A lithium pack, 68 × 58.6 mm in plan and 18.8 mm high, lies flat in a steel box with 20 mm clear between floor and lid, and this part fills the space under it and, a second time, over it, so that the pack can't rattle when its small robot drives or falls. From the middle of the box, the lid's underside shows the flush steel ends of four 4.2 mm fixings at x ±28, y ±23.5, which must not touch the pack's thin sleeve, and the floor has similar ends at x ±36.5, y ±26. The robot is built 3,000 times a year, so 6,000 are needed, for dry rooms.

The free height is 20 − 18.8 = 1.2 mm, or 0.6 mm on each side of the pack. A 1 mm foam sheet is squeezed by 0.4 mm there, which keeps it pressing on the cells.

The lid sets the outline. To cover the fixings' ends the pad must reach past x 30.1 and y 25.6, so I make it 64 × 54 mm. That also stays inside the pack's own outline and clear of the floor's fixings, so the same piece serves above and below.

It is self-adhesive foam, cut on a steel-rule die. The 3 mm corner radius suits a bent rule, keeps the corners from peeling, and still leaves the fixings covered.

The part in build123d (millimetres):

```python
"""Battery pad."""

from build123d import *

PAD_SIZE, PAD_CORNER = (64, 54, 1), 3  # one under and one over the pack, each squeezed by 0.4

with BuildPart() as pad:
    with BuildSketch():
        RectangleRounded(*PAD_SIZE[:2], PAD_CORNER)
    extrude(amount=PAD_SIZE[2])

result = pad.part
```
